Half a turn of a lever must raise a pump's pressure block by about 20 mm. The lever's shaft runs in the block; this part sits on the shaft's end and works against the fixed head. Take the shaft's axis, with the block down, as the datum.

- A fixed floor lies 7.1 mm below the axis, and a flat steel strip, 8 mm wide, 26.5 mm above it. The part bears on these and may move sideways between them.
- The shaft is 7.95 mm across. Its last 5 mm have two upright flats, 5.5 mm apart, and an M3 thread in the end.
- With the block down, the squeezed tube presses the part against the steel with 120 N.
- It is worked by hand a few times a day and should slide without grease.
- Room along the shaft: 8 mm for the part, and beyond it another 4 mm for the head of a screw.

2,000 are needed each year.

A disc set off-centre on the shaft does this with one piece. Twice the offset is the lift, so the offset is 10 mm. The steel is 26.5 mm above the shaft, which leaves a radius of 16.5 mm, a disc of 33 mm. It has 0.6 mm of play over the floor, which comes off the lift, and still 2.5 mm of material outside the shaft on its short side.

Glass-filled PBT slides on steel without grease and is stiff enough for 120 N, and a simple two-plate mould makes the disc with its shaped seat in one shot.

The disc is 7 mm thick. A solid one would sink as it cools, so it is hollowed from one side, with a 2.6 mm rim, 1.8 mm ribs and a 2 mm floor. The seat has two flats, 5.55 mm apart, that take the torque. A 3.2 mm hole in the floor lets an M3 screw hold the disc on the shaft.

CAD program (CadQuery, mm):

```python
"""Eccentric."""

from math import radians, tan
import cadquery as cq

DRAFT = 0.5
WALL = 2.6
RUNNING = 0.05
FACE = 48
THROW = 10
CAM_D = 33
CAM_Z = (13.8, 20.8)
CAM_BORE = 8
HUB = 10
CAM_FLATS = 5.5
JOURNAL = CAM_BORE - RUNNING
CAMSHAFT_Z = (CAM_Z[0] + 2, FACE - 1.5)


def behind(z):
    return cq.Workplane(cq.Plane((0, 0, z), (-1, 0, 0), (0, 0, -1)))


def boss(x, y, d, root, tip):
    """Round boss along z, d across at the root and narrower by the draft toward the tip."""
    high = abs(tip - root)
    way = cq.Vector(0, 0, 1 if tip > root else -1)
    return cq.Workplane(
        obj=cq.Solid.makeCone(d / 2, d / 2 - high * tan(radians(DRAFT)), high, cq.Vector(x, y, root), way)
    )


start, end = CAM_Z
depth = end - CAMSHAFT_Z[0]
spread = 2 * depth * tan(radians(DRAFT))

# Pockets between the rim, the hub and the ribs, all drafted
hub_length = JOURNAL + 2 * WALL + 1
hub_width = CAM_FLATS + 2 * WALL
hub = (
    behind(end)
    .slot2D(hub_length, hub_width, 90)
    .workplane(offset=depth)
    .slot2D(hub_length + spread, hub_width + spread, 90)
    .loft(ruled=True)
)
cross_rib = behind(end).center(0, THROW).rect(2 * CAM_D, 1.8).extrude(depth, taper=-DRAFT)
long_rib = behind(end).rect(1.8, 2 * CAM_D).extrude(depth, taper=-DRAFT)
pockets = (
    boss(0, THROW, CAM_D - 2 * WALL, end, CAMSHAFT_Z[0])
    .cut(cross_rib)
    .cut(hub)
    .cut(long_rib)
)

# Seat for the flatted end of the camshaft
seat = (
    behind(end)
    .circle(JOURNAL / 2 + 0.025)
    .extrude(depth)
    .intersect(behind(end).rect(CAM_FLATS + 0.05, HUB).extrude(depth))
)

screw_hole = behind(end).circle(3.2 / 2).extrude(end - start)

eccentric = boss(0, THROW, CAM_D, end, start).cut(pockets).cut(seat).cut(screw_hole)

result = eccentric
```
